Wires enter the arm tube of a folding quadcopter through a metal throat, and must not chafe on throat or tube. Design the guide that protects them there.

Take the tube's end face as datum. The tube is counterbored 15.5 mm for 8 mm; beyond that its bore is 15 mm, which leaves a small shoulder. A socket with an 11 mm throat closes against the end face once the guide is in. Two 3 mm supply wires and one 1.6 mm signal pair pass through. Each fold moves them about 3.4 mm lengthwise, and inside the tube they spread into a loose wave. Rotor vibration is constant in flight. No other load acts on the guide. The yearly need is 1,200.

Wires that slide and shake against an edge need a smooth, soft one, so this is a plain ring turned from acetal. At 15.6 mm outside it presses lightly into the 15.5 mm counterbore. It is 8 mm long and fills the space between shoulder and socket, which shut it in without glue.

The bore is 9 mm. That stands 1 mm inside the metal throat all round, so the wires touch acetal first, and the two 3 mm wires still have room beside the signal pair. Toward the tube the bore flares to 12 mm, because the wires spread there. The throat end has only a 0.3 mm lead-in. A chamfer outside helps the ring start into the tube.

CAD program (CadQuery, mm):

```python
"""Mouth bush. From the tube's mouth inward."""

import cadquery as cq

LEAD_IN = 0.3
MOUTH_L, MOUTH_SEAT, MOUTH_BORE, MOUTH_FLARE, MOUTH_PRESS = 8, 15.5, 9, 12, 0.1  # a bush, shut in between a shoulder in the tube and the socket, keeps the wires off tube and throat

r = (MOUTH_SEAT + MOUTH_PRESS) / 2
bush = (
    cq.Workplane("XY")
    .circle(r)
    .extrude(MOUTH_L)
    .faces(">Z")
    .edges()
    .chamfer(LEAD_IN)
    .faces(">Z")
    .workplane()
    .cskHole(MOUTH_BORE, MOUTH_FLARE, 60)
    .faces("<Z")
    .workplane()
    .cskHole(MOUTH_BORE, MOUTH_BORE + 2 * LEAD_IN, 60)
)

result = bush
```
